- The front half of a slide stainer's round hood. It swings 173.5° about the machine's axis, over a fixed-height rear half, to open nearly half the ring of vessels. Staff must see the racks through it.
- Heights are from the bench. The machine stands under a shelf at 400 mm, and nothing may sweep outside 850 x 850 mm.
- Pivot: a 20 mm post. Between the washers on it, 337.1 to 342 mm is free for this half.
- Rim: rides on the housing's level top at 155 mm, near radius 332.
- Rear half, outside: radius 324.5 at its foot, 320.5 at 307 mm, roof at 346 mm from radius 283 in to 163, then down to 335.5 mm at radius 148.
- Moved by one hand in a wet glove, from the left or the right.
- Vapour and splashes of xylene and alcohol inside; cleaned with soapy water.
- 150 a year on a small tooling budget.

Turning one half over the other adds no height when the hood opens, which suits the shelf. A shell 670 mm across is too large to mould for 150 a year, so I vacuum-form a whole dome with a 4 mm wall from clear PETG and rout this half from it. Liquid xylene attacks PETG, so splashes must be wiped off at once.

- **Section:** the side leans in from radius 335 to 332, which gives draft. A slope leads to the roof at 352 mm. Inside, it clears the rear half by 6.5 to 7.5 mm at the side and 2 mm at the roof.
- **Dish:** the middle is sunk by 10.5 mm, which brings the sheet down to its place on the post.
- **Ear:** a disc of 33 mm radius reaches past the straight edge, so the 20.5 mm hole is closed all round.
- **Grips:** a hollow blister at each end of the half stands out about 27 mm and reaches up to 236 mm. With the hood open or shut, one is on either side, and a hand pushes its flank.

The model, in build123d:

```python
"""Outer hood."""

from build123d import *

CUT = Mode.SUBTRACT
TOP_Z = 155
HOOD_WALL = 4
EAR_R = 33
POST_D = 20
OUTER = dict(foot=(335, TOP_Z), shoulder=(332, 311), top=(294, 352), dish=160, angle=29.5)
DISH, BLISTER_R, BLISTER_W, BLISTER_TOP = (15, 10.5), 362, 42, 236


def rounded(*corners):
    """An outline from corners (x, y) or (x, y, radius)."""
    with BuildSketch() as s:
        Polygon(*[c[:2] for c in corners], align=None)
        for x, y, r in (c for c in corners if len(c) > 2):
            fillet(s.vertices().sort_by_distance((x, y, 0))[0], r)
    return s.sketch


def hood_body(half, inset):
    (foot, z0), (shoulder, z1), (top, z2), dish, below = half["foot"], half["shoulder"], half["top"], half["dish"], 15
    rim = [(foot + (foot - shoulder) * below / (z1 - z0), z0 - below), (shoulder, z1, 10), (top, z2, 10), (dish, z2, 8), (dish - DISH[0], z2 - DISH[1], 4)]
    with BuildPart() as p:
        with BuildSketch(Plane.XZ):
            add(rounded((-20, 0), (rim[0][0], 0), *rim, (-20, z2 - DISH[1])))
            if inset:
                offset(amount=-inset, kind=Kind.INTERSECTION)
            split(bisect_by=Plane.YZ)
        revolve(axis=Axis.Z)
        if half is OUTER:
            with BuildPart() as blisters:
                with BuildSketch(Plane.XY.offset(z0 - below)):
                    Rectangle(2 * (BLISTER_R + 1 - inset), 2 * (BLISTER_W + 3 - inset))
                extrude(amount=BLISTER_TOP - inset - z0 + below, taper=2)
                fillet(blisters.edges().filter_by_position(Axis.Z, z0, BLISTER_TOP + 1), 9 - inset)
            fillet([e for e in p.edges(Select.NEW) if e.center().Z > z0], 3 + inset)
        split(bisect_by=Plane.XY.offset(z0 - below))
    return p.part


half = OUTER

with BuildPart() as p:
    add(hood_body(half, 0))
    add(hood_body(half, HOOD_WALL), mode=CUT)
    with BuildSketch(Plane.XY.offset(half["foot"][1])) as kept:
        Rectangle(3 * BLISTER_R, BLISTER_R, align=(Align.CENTER, Align.MIN))
        Circle(EAR_R)
        fillet(kept.vertices().sort_by_distance((0, 0, 0))[:2], 3)
        Circle(POST_D / 2 + 0.25, mode=CUT)
    extrude(amount=300, mode=Mode.INTERSECT)

result = p.part
```
